Background: the outer wing of a drone slides on two tubes that carry all bending. Something must keep it from sliding off again, and this part does. It belongs to the outer wing and is caught by a thumb screw in the centre wing.

Datum: the thumb screw's axis; x runs outboard.

- Thumb screw: M3, upright, through the part.
- Centre wing: slots 12.6 wide and 3.6 high, from x −6 to 6 and from 28.7 to 31.7.
- Outer wing: a plywood rib from x 32.3 to 35.3 with a slot 12.2 × 3.2, in which the part is bonded.
- Load: 140 N outboard, if someone lifts the 14 kg aircraft by one wing.
- It has to find its slots unseen, hundreds of times.
- 120 a year, used outdoors.

The slots call for a flat bar 12 wide and 3 thick, so I laser-cut it from 6061-T6 sheet. Tumbling takes off the burr, and bare 6061 stands the weather.

The outer end widens to 24, with shoulders that lie against the outboard face of the rib. A pull on the wing then presses wood on metal, and does not hang on the glue: 140 N on two shoulders of 6 × 3 is 3.9 MPa.

At the other end is a 3.4 eye for the M3 screw. It leaves 3.8 of metal toward the tip, and the load tears at that with only 140 / (2 × 3.8 × 3) = 6 MPa.

The tip narrows from 12 to 8 over its last 3.5 mm. This guides it into slots with 0.3 of play on each side. The whole tongue is 46.8 long.

The part in build123d (millimetres):

```python
"""Lock tongue. Bonded through the root rib; the thumb screw passes through its eye at the origin."""

from build123d import *

PLY = 3
CLEARANCE = {3: 3.4, 4: 4.5, 5: 5.5}
JOINT_X = 440
JOINT_GAP = 0.3
TONGUE = (12, 3)
BOOM_X = 408


def plate(outline, thick):
    with BuildPart() as part:
        extrude(outline, thick, dir=(0, 0, 1))
    return part.part


shoulder, half = JOINT_X + JOINT_GAP + PLY - BOOM_X, TONGUE[0] / 2
edge = [(-5.5, half - 2), (-2, half), (shoulder, half), (shoulder, half + 6), (shoulder + 6, half + 6)]
with BuildSketch() as tongue:
    Polygon(*[(x, -y) for x, y in edge], *reversed(edge), align=None)
    Circle(CLEARANCE[3] / 2, mode=Mode.SUBTRACT)

result = plate(tongue.sketch, TONGUE[1])
```
